- Closes the front of a robot joint's motor, carries the rotor's front bearing and keeps reducer grease out of the motor.
- Datum: the reducer's rear face; distances run toward the motor.
- Reducer: 67 mm bore; an O-ring of 70 mm inside diameter seals against this piece.
- Motor carrier: its face is 4 mm back, with a 69 mm bore.
- Twelve M4 screws on an 84 mm circle pass through to the housing behind. The reducer's reaction, 288 N m at worst, crosses this joint.
- Housing bore: 94 mm.
- Bearing 25 × 37 × 7 mm, from 3 to 10 mm back; shaft seal 25 × 32 × 4 mm in front of it.
- The stator's winding starts 7.5 mm back and is 44 mm inside.
- Rotor speed 3,000 rpm. Needed: 600 a year.

Bearing, seal, rim and both pilots must share one axis, so this is a turned piece, in 6061-T6.

Its 4 mm rim is clamped between reducer and motor carrier. Twelve 4.5 mm holes let the reducer's screws through, so the plate needs no fasteners of its own. The reaction torque crosses by friction under those screws. A 2 mm boss enters the reducer's bore. On the other side a 68.9 mm spigot enters the carrier with 0.04 mm of play all round, and only guides the two together. The rim lines the front bearing up with the motor: it and the carrier are both 93.97 mm across in the housing's 94 mm bore, so they lie at most 0.03 mm out of line, and the spigot doesn't touch.

The bearing has to sit partly inside the winding. There the plate narrows to a collar 40.6 mm across, with a wall of about 1.8 mm, which clears the 44 mm winding by 1.7 mm all round. The spigot stops 0.9 mm short of the winding's end.

The bearing's bore is 0.03 mm over size for retaining compound. A smaller 32 mm bore in front takes the seal.

CAD program (CadQuery, mm):

```python
"""Large bearing plate. The reducer's rear face is at z = 48, and z rises toward the motor."""

from math import hypot
import cadquery as cq

screw = 4  # keyhole coupling
bore, gear, gear_bore, unit_circle, unit_screws = 47, 48, 33.5, 42, 12  # reducer
plate = 52  # bearing plate and motor carrier
stator_r, gap_r, stack, end_turn = 34.5, 21, (59.5, 85.5), 4  # motor
bearing, bearing_z, seal = (25, 37, 7), 51, (25, 32, 4)  # rotor shaft
SLIP = 0.015
BOND = 0.015
PILOT_PLAY = 0.04
CLEARANCE = {2.5: 2.9, 3: 3.4, 4: 4.5, 5: 5.5, 6: 6.6, 8: 9, 12: 13}


def section(*points):
    """Half section (radius, z) of a round piece; a third number on a point chamfers it."""
    outline = []
    for before, (r, z, *size), after in zip(points[-1:] + points[:-1], points, points[1:] + points[:1]):
        if size:
            for u, v in (before[:2], after[:2]):
                t = size[0] / hypot(u - r, v - z)
                outline.append((r + t * (u - r), z + t * (v - z)))
        else:
            outline.append((r, z))
    return cq.Workplane("XZ").polyline(outline).close()


_, outer, wide = bearing
boss, rim, spigot = gear_bore - SLIP, bore - SLIP, stator_r - PILOT_PLAY
end, step = bearing_z + wide, plate + (stack[0] - end_turn - plate) * 0.75

part = section(
    (seal[1] / 2, gear - 2, 0.4), (boss, gear - 2, 0.4), (boss, gear), (rim, gear, 0.3), (rim, plate, 0.3), (spigot, plate), (spigot, step, 0.4),
    (gap_r - 0.7, step), (gap_r - 0.7, end, 0.3), (outer / 2 + BOND, end, 0.4), (outer / 2 + BOND, bearing_z), (seal[1] / 2, bearing_z),
).revolve(360, (0, 0, 0), (0, 1, 0))

through_holes = (
    cq.Workplane("XY")
    .polarArray(unit_circle, 180 / unit_screws, 360, unit_screws)
    .circle(CLEARANCE[screw] / 2)
    .extrude(plate)
)

result = part.cut(through_holes)
```
